A solid steel flower bud on a candlestick looks plain without the green parts that wrap a real one. Two of these go on each bud, on opposite sides, so 4,000 are needed a year.

- The bud is round and 25 mm long. From its base, its radius is 3.8 mm at 1 mm, 6.0 mm at 4 mm, 6.6 mm at 9 mm, 6.0 mm at 14.5 mm and 4.2 mm at 19 mm.
- The part lies against this skin and is tacked to it. Its edge should show as a curved line under the paint.
- Bare bud must show between the two, and at the tip.
- The bud's base face is welded to a wire and must stay reachable.
- Cloths pass over it, so nothing may stand up or prick.

Because the skin curves both ways, the blank has to be pressed. It is laser-cut from 0.6 mm DC01 steel and dished in one stroke, in a form that follows the bud's own profile. The sheet then touches all over and can be tacked without gaps.

The outline is a pointed leaf. It starts 1 mm above the base, which keeps it off the weld to the wire, is 11 mm wide at 9 mm height, and ends a little above 19 mm. The bud's tip stays bare, and so does a strip down each side.

At its widest the part wraps less than half of the bud. It is only about 3 mm deep inside and has no undercut, so it lifts straight off the tool and goes on the bud from the side. The 0.6 mm edge is the line that shows. The point is rounded to about 1.3 mm.

CAD program (FreeCAD, mm):

```python
"""Sepal. Its edges, cut square in the flat, are drawn along the press's stroke, so here they are up to 1 mm wide."""

import FreeCAD as App
import Part
from FreeCAD import Vector

SHEET = 0.6  # thickness
TIP_R = 1  # half the width where the point's rounding starts, and the radius of the bud's blunt tip
HEIGHT = 250
BUD_LINE, BUD_BENDS = [(2.2, 0), (6, 2.2), (7.2, 13.5), (TIP_R, 25)], [7, 21]
SEPAL_EDGE = [(1.5, 1), (4.3, 4), (5.5, 9), (4, 14.5), (TIP_R, 19)]


def rounded(line, bends):
    """The points of a path that bends to the left, each with its normal to the right."""
    points = [Vector(0, *p) for p in line]
    ways = [(b - a).normalize() for a, b in zip(points, points[1:])]
    normals = [Vector(0, way.z, -way.y) for way in ways]
    path = [(points[0], normals[0])]
    for corner, radius, before, after in zip(points[1:], bends, normals, normals[1:]):
        middle = (before + after).normalize()
        centre = corner - middle * (radius / middle.dot(before))
        path += [(centre + n * radius, n) for n in (before, middle, after)]
    return path + [(points[-1], normals[-1])]


def side(p):
    """The edges along one side of a sheet: three lines joined by two arcs."""
    return [
        Part.LineSegment(p[0], p[1]).toShape(),
        Part.Arc(p[1], p[2], p[3]).toShape(),
        Part.LineSegment(p[3], p[4]).toShape(),
        Part.Arc(p[4], p[5], p[6]).toShape(),
        Part.LineSegment(p[6], p[7]).toShape(),
    ]


def wall(path, thickness):
    """The section of a sheet that lies on the right of a path of (radius, height)."""
    near = [p for p, n in path]
    far = [p + n * thickness for p, n in path]
    top = Part.LineSegment(near[-1], far[-1]).toShape()
    bottom = Part.LineSegment(far[0], near[0]).toShape()
    return Part.Face(Part.Wire(side(near) + [top] + side(far[::-1]) + [bottom]))


def spline(points):
    """A smooth edge through the points."""
    curve = Part.BSplineCurve()
    curve.interpolate(points)
    return curve.toShape()


def blade(right, left):
    """The outline of a leaf or petal: two curved edges and a blunt tip."""
    right_edge = spline(right)
    # The tip is an arc tangent to the right edge
    way = right_edge.tangentAt(right_edge.LastParameter)
    chord = left[-1] - right[-1]
    across = Vector(chord).normalize()
    middle = right[-1] + (way + across) * (chord.Length / 2 / (1 + way.dot(across)))
    tip = Part.Arc(right[-1], middle, left[-1]).toShape()
    base = Part.LineSegment(left[0], right[0]).toShape()
    return Part.Face(Part.Wire([right_edge, tip, spline(left), base]))


path = rounded(BUD_LINE, BUD_BENDS)
outline = blade([Vector(0, w, h) for w, h in SEPAL_EDGE], [Vector(0, -w, h) for w, h in SEPAL_EDGE])

bud = wall(path, SHEET).revolve(Vector(0, 0, 0), Vector(0, 0, 1), 360)
result = bud.common(outline.extrude(Vector(HEIGHT, 0, 0)))
Part.show(result)
```
